This deck carries a lapping machine's gear drive inside its welded steel base. From the spindle axis, x is right and y back (mm).

- Fill 1,081×971, corners cut 94.
- Carry the spindle housing: spigot 200, flange 370, eight M12 on 330, 6,400 N down.
- Seat flanged bearings for 40 shafts at (−240, 100), (240, 0) and (0, −240), each with two M14 144 apart across the radius and two dowels 8.
- Underneath: idler stud at (−172.7, 215.3), spigot 25, four M12 on 76; lift gearbox at (−135, −180), shaft bush 32, four M6 on 75.
- Hold these centres within 0.1.
- On top: four basin posts, M12 on 820; speed sensor M12×1 at (−306.5, 127.7).
- Brackets on M6 at (±13, 260), (±13, −392), (−238, ±10), (110, 408), (−135, 408).
- Cable tie mounts on M4 at (−328, −136), (−208.5, −269), (0, −322), (212, −267), (385, −232).
- Pass hoses, cables, the motors' warm air, and a 38 pipe at (350, 87).
- 60 a year.

Five gear centres have to keep their places within 0.1 in a base that is welded. The deck is therefore plasma-cut from S235 plate and welded in. Only after stress relief are all its seats and bores machined, in one set-up, so that the weld's distortion doesn't reach the gears.

The plate is 31.75 thick. As a disc of 485 radius held at its edge, openings ignored, it sinks F a²/(16πD) = 0.05 mm under 6,400 N; in 19 mm plate it would sink 0.23. It also gives the housing's M12 screws 21 mm of thread.

Seats for the housing, the three bearings and the sensor are faced 1.5 deep, because rolled plate isn't flat enough for them. The gearbox's four screws go in from above, with their heads sunk.

The underside has faced seats too, of 102 round the idler stud and 94 round the lift gearbox's shaft. The idler runs 173 below its stud's flange of 98, so on plate as rolled and welded, 0.06 out of flat shifts it by 0.1, which is all that is allowed. Both seats are faced 1 deep from below in the same set-up, with an angle head through the base's hatches.

Stud and gearbox so sit 1 higher, and their gears allow it. The idler still meets the drum wheel over 29 of its 30, and the lift pinion is 2 wider than its wheel at each side. The gearbox's screws, M6 x 75, reach 9.3 into its 10.2 of thread.

Four windows, 140 to 200 across with corners of 30, let the motors' warm air rise. The drain pipe passes through the right-hand one. Hoses and cables have three holes of 70.

CAD program (CadQuery, mm):

```python
"""Deck."""

import math
import cadquery as cq

PLATE_10 = 9.53
PLATE_32 = 31.75
SEAT_FIT = 0.02  # a dowel's hole is so much smaller than the dowel, for a press fit
SPOT_FACE = 1.5  # depth to which a seat is machined into rolled plate
UNDER_FACE = 1  # the same on the underside
BASE_W, BASE_D, BASE_CORNER = 1100, 990, 100
WALL, WALL_BEND = PLATE_10, 12
DECK_WAYS, DECK_WAY_D = [(-480, -130), (480, -250), (300, 420)], 70  # for hoses and cables
DECK_WINDOWS = [(-280, -385, 200, 140), (280, -385, 200, 140), (-420, 40, 140, 200), (405, 40, 170, 200)]  # the motors' warm air rises here, and the drain falls through the last: x, y, width, depth
WINDOW_R = 30
HOUSING_PILOT = 200
HOUSING_FLANGE_D = 370
HOUSING_BOLT_R = 165
HOUSING_BOLTS = 8
BASIN_POST_R = 410
SENSOR_D = 12
SENSOR_GAP = 2
SENSOR_STANDS = 13
TARGET_R = 72
FLAG_TIP = 200
STAND_R = FLAG_TIP + SENSOR_GAP + SENSOR_STANDS
STAND_SCREWS = [(23, y) for y in (-10, 10)]
DECK_TIES = [(-340, -140, -70), (-215, -280, -30), (0, -335, 0), (215, -280, 15), (385, -245, 0)]  # cable tie mounts: x, y, the cable's direction
TIE_SCREW = 13
MODULE = 3
DRUM_WHEEL, IDLER, DRUM_PINION = 120, 64, 25
RING_PINION = 48
STUD_BOLT_R = 38
STUD_FLANGE_D = 98
LIFT_BUSH = (25, 32, 25)
STUD_D = 25
SHAFT_WAY_D = 56
MAIN_AT, SUN_AT, RING_AT, LIFT_AT = (-240, 100), (240, 0), (0, -240), (-135, -180)
LIFT_BOX_TURN = 225
FLANGE_UNIT_BOLTS = 144  # UCFL208
UNIT_DOWELS, UNIT_DOWEL_D = [(53, 17), (-53, -17)], 8  # they hold each centre distance within 0.1, and so the backlash within 0.08
UNIT_SEAT = [(108.5, 0, 17.5), (0, 59.5, 52), (-108.5, 0, 17.5), (0, -59.5, 52)]  # faced into the deck
GREASER_R = 230
GREASER_SCREWS = [(30, y) for y in (-13, 13)]
LIFT_BOLT_SUNK = 10
LIFT_SPACER_D = 90  # between the lift gearbox and the deck
WORM_040 = dict(centres=40, foot=50, top=71.5, long=100, wide=71, hub=78, bore=18, side=36.5, spigot=60, circle=75, thread=6, reach=70)
AIR_PANEL_Y = 388
AIR_FOOT_BOLT = 20
AIR_PANEL_BOLTS = (-110, 135)
CLEAR = {3: 3.4, 4: 4.5, 5: 5.5, 6: 6.6, 8: 9, 10: 11, 12: 13.5}
CAP_HEAD = {4: (7, 3), 5: (8.5, 4), 6: (10, 5), 8: (13, 6), 10: (16, 8), 12: (18, 10)}  # ISO 4762: head, key
COUNTERBORE = {d: head + 2 for d, (head, _) in CAP_HEAD.items()}


def polar(r, angle):
    return r * math.cos(math.radians(angle)), r * math.sin(math.radians(angle))


def bearing_of(a, b=(0, 0)):
    """The direction in degrees from b to a."""
    return math.degrees(math.atan2(a[1] - b[1], a[0] - b[0]))


def circle_of(r, count, start=0, centre=(0, 0)):
    return [(centre[0] + x, centre[1] + y) for x, y in (polar(r, start + 360 * k / count) for k in range(count))]


def square_of(r, centre=(0, 0)):
    """Four places on the diagonals."""
    return circle_of(r, 4, 45, centre)


def placed(point, at, turn):
    """Where a point lies once turned about the origin and moved to at."""
    c, s = polar(1, turn)
    return at[0] + c * point[0] - s * point[1], at[1] + s * point[0] + c * point[1]


def drill(places, d, depth):
    """Round cutters that go down from the top of the deck."""
    return cq.Workplane("XY", origin=(0, 0, PLATE_32)).pushPoints(places).circle(d / 2).extrude(-depth)


IDLER_OUT, IDLER_OFF, MAIN_OUT = MODULE * (DRUM_WHEEL + IDLER) / 2, MODULE * (DRUM_PINION + IDLER) / 2, math.hypot(*MAIN_AT)
IDLER_AT = polar(IDLER_OUT, bearing_of(MAIN_AT) - math.degrees(math.acos((MAIN_OUT**2 + IDLER_OUT**2 - IDLER_OFF**2) / (2 * MAIN_OUT * IDLER_OUT))))
LIFT_BOX_HOLES = circle_of(WORM_040["circle"] / 2, 4, LIFT_BOX_TURN + 45, LIFT_AT)
FLANGE_UNITS_AT = [(at, bearing_of(at) + 90) for at in (MAIN_AT, SUN_AT, RING_AT)]
FLANGE_UNIT_HOLES = [placed(p, at, turn) for at, turn in FLANGE_UNITS_AT for p in circle_of(FLANGE_UNIT_BOLTS / 2, 2)]
UNIT_DOWEL_HOLES = [placed(p, at, turn) for at, turn in FLANGE_UNITS_AT for p in UNIT_DOWELS]
COUNTER_AT = polar(MAIN_OUT + TARGET_R, bearing_of(MAIN_AT))
DRUM_BRUSH_REACH = GREASER_R - MODULE * (DRUM_WHEEL / 2 + 1)
GREASERS = [((0, GREASER_R), 90), ((0, RING_AT[1] - MODULE * (RING_PINION / 2 + 1) - DRUM_BRUSH_REACH), -90)]
DECK_SEATS = [((0, 0), HOUSING_FLANGE_D + 2), (COUNTER_AT, 28)]
UNDER_SEATS = [(IDLER_AT, STUD_FLANGE_D + 4), (LIFT_AT, LIFT_SPACER_D + 4)]  # they keep the idler and the lift shaft upright

# The room inside the base's walls
part = (
    cq.Workplane("XY")
    .box(BASE_W - 2 * WALL, BASE_D - 2 * WALL, PLATE_32, centered=(True, True, False))
    .edges("|Z")
    .chamfer(BASE_CORNER - WALL * (2 - math.sqrt(2)))
    .edges("|Z")
    .fillet(WALL_BEND)
)

for places, d in (
    ([(0, 0)], HOUSING_PILOT),
    (circle_of(HOUSING_BOLT_R, HOUSING_BOLTS, 180 / HOUSING_BOLTS), 12),
    ([MAIN_AT, SUN_AT, RING_AT], SHAFT_WAY_D),
    (FLANGE_UNIT_HOLES, 14),
    (UNIT_DOWEL_HOLES, UNIT_DOWEL_D - SEAT_FIT),
    ([IDLER_AT], STUD_D),
    (circle_of(STUD_BOLT_R, 4, centre=IDLER_AT), CLEAR[12]),
    ([placed(p, at, turn) for at, turn in GREASERS for p in GREASER_SCREWS], 6),
    ([LIFT_AT], LIFT_BUSH[1]),
    (DECK_WAYS, DECK_WAY_D),
    ([COUNTER_AT], SENSOR_D),
    ([(-x, AIR_PANEL_Y + AIR_FOOT_BOLT) for x in AIR_PANEL_BOLTS], 6),
    (square_of(BASIN_POST_R), 12),
):
    part = part.cut(drill(places, d, PLATE_32))

for x, y, w, d in DECK_WINDOWS:
    window = cq.Workplane("XY").box(w, d, PLATE_32, centered=(True, True, False)).edges("|Z").fillet(WINDOW_R)
    part = part.cut(window.translate((x, y, 0)))

for at, d in DECK_SEATS:
    part = part.cut(drill([at], d, SPOT_FACE))

for at, d in UNDER_SEATS:
    part = part.cut(cq.Workplane("XY").pushPoints([at]).circle(d / 2).extrude(UNDER_FACE))

unit_seat = (
    cq.Workplane("XY", origin=(0, 0, PLATE_32 - SPOT_FACE))
    .polyline([(x, y) for x, y, _ in UNIT_SEAT])
    .close()
    .extrude(SPOT_FACE)
    .edges("<X or >X")
    .fillet(UNIT_SEAT[0][2])
    .edges("<Y or >Y")
    .fillet(UNIT_SEAT[1][2])
)
for at, turn in FLANGE_UNITS_AT:
    part = part.cut(unit_seat.rotate((0, 0, 0), (0, 0, 1), turn).translate((*at, 0)))

part = (
    part.faces(">Z")
    .workplane(origin=(0, 0, 0))
    .pushPoints(LIFT_BOX_HOLES)
    .cboreHole(CLEAR[6], COUNTERBORE[6], LIFT_BOLT_SUNK)
)
part = part.cut(drill([(-STAND_R - x, y) for x, y in STAND_SCREWS], 6, 18))
part = part.cut(drill([placed((0, TIE_SCREW), (x, y), turn) for x, y, turn in DECK_TIES], 4, 12))

result = part
```
